Each toy car needs two of these to carry its wheels, front and rear alike: 400,000 a year. Datum: the middle between the wheels.

- It turns in 2.2 mm holes in two steel sheets, 0.61 mm thick, whose middles are 38.6 mm apart.
- A wheel is pushed on each end by hand. Bores measure 1.91 mm over soft ribs that give by 0.09 mm. Each bore ends in a 45° seat, 0.6 mm outside the middle of the tread.
- The treads' middles must be 58.8 mm apart.
- Collars or a gear with the same bore are pushed along it to any place between wheel and sheet.
- When a hand leans on the motor, one wheel pushes up with 27.5 N, 11.4 mm outside the middle of the nearest sheet.
- The drive torque is 0.48 mN m.
- It must not rust or stay bent.

Bores and running holes both call for a 2 mm wire. The length follows from the wheels: 58.8 + 2 x 0.6 = 60 mm.

What is left to choose is the steel, and the leaning hand decides it. The moment at the sheet is 27.5 x 11.4 = 313 N mm. On a section modulus of 0.785 mm³ that makes 400 MPa. Soft wire would stay bent, while cold-drawn C45 yields at some 560 MPa. The drive torque is nothing beside this.

The wire is drawn to size within 0.018 mm either way, so it needs no turning or grinding. It is straightened, cut, chamfered, tumbled and nickel plated. I leave it plain, without shoulders or knurls, because collars and gear must slide to their places. The 0.3 mm chamfers lead the ends into the ribs and rest on the wheels' seats.

CAD program (build123d, mm):

```python
"""Axle."""

from build123d import *

AXLE_D = 2
AXLE_L, AXLE_CHAMFER = 60, 0.3

with BuildPart() as axle:
    Cylinder(AXLE_D / 2, AXLE_L)
    chamfer(axle.edges().filter_by(GeomType.CIRCLE), AXLE_CHAMFER)

result = axle.part
```
